Holds a lithium-ion cell down on the floor of a battery case, while letting it swell.

- The cell's underside is 50 x 33.8 mm. Its long edges are rounded to 2 mm, so the flat is 29.8 mm wide.
- The floor is flat and parallel to it. Up to 0.8 mm of height can be spared between them.
- The middle of the cell's face bulges with age and needs at least 0.5 mm of free room.
- A film covers the first 3 mm of the face at one end. The part must not lie on it.
- In a 1 m drop it shares the cell's push along the floor with stops in the case; its share is 250 N.
- The case is closed for good, at 10 to 45 °C.
- One per pack, 200,000 packs a year.

The cell must be held by its rim only, so this is a frame. It is die-cut from double-sided foam tape, which sticks to both faces and gives a little in a drop.

At 0.6 mm thick it leaves that height free in the middle, over the 0.5 mm asked. The opening is 34 x 21 mm.

Outside it measures 42 x 29 mm. The width stays on the 29.8 mm flat. The length stops 4 mm from each end of the cell, 1 mm clear of the film.

The 4 mm rim gives 42 x 29 − 34 x 21 = 504 mm² of adhesive. A 250 N push is then 0.5 MPa in shear, which has to be confirmed with the chosen tape. Corners are rounded to 2 mm inside and out, so the frame peels off its liner without tearing.

CAD program (CadQuery, mm):

```python
"""Cell tape. Double-sided foam tape under the cell."""

import cadquery as cq

PAD_L, PAD_W, PAD_R, PAD_RIM = 42, 29, 2, 4  # outside length and width, corner radius, rim width
TAPE_T = 0.6
thickness = TAPE_T

opening = (
    cq.Workplane("XY")
    .rect(PAD_L - 2 * PAD_RIM, PAD_W - 2 * PAD_RIM)
    .extrude(thickness)
    .edges("|Z")
    .fillet(PAD_R)
)

pad = (
    cq.Workplane("XY")
    .rect(PAD_L, PAD_W)
    .extrude(thickness)
    .edges("|Z")
    .fillet(PAD_R)
    .cut(opening)
)

result = pad
```
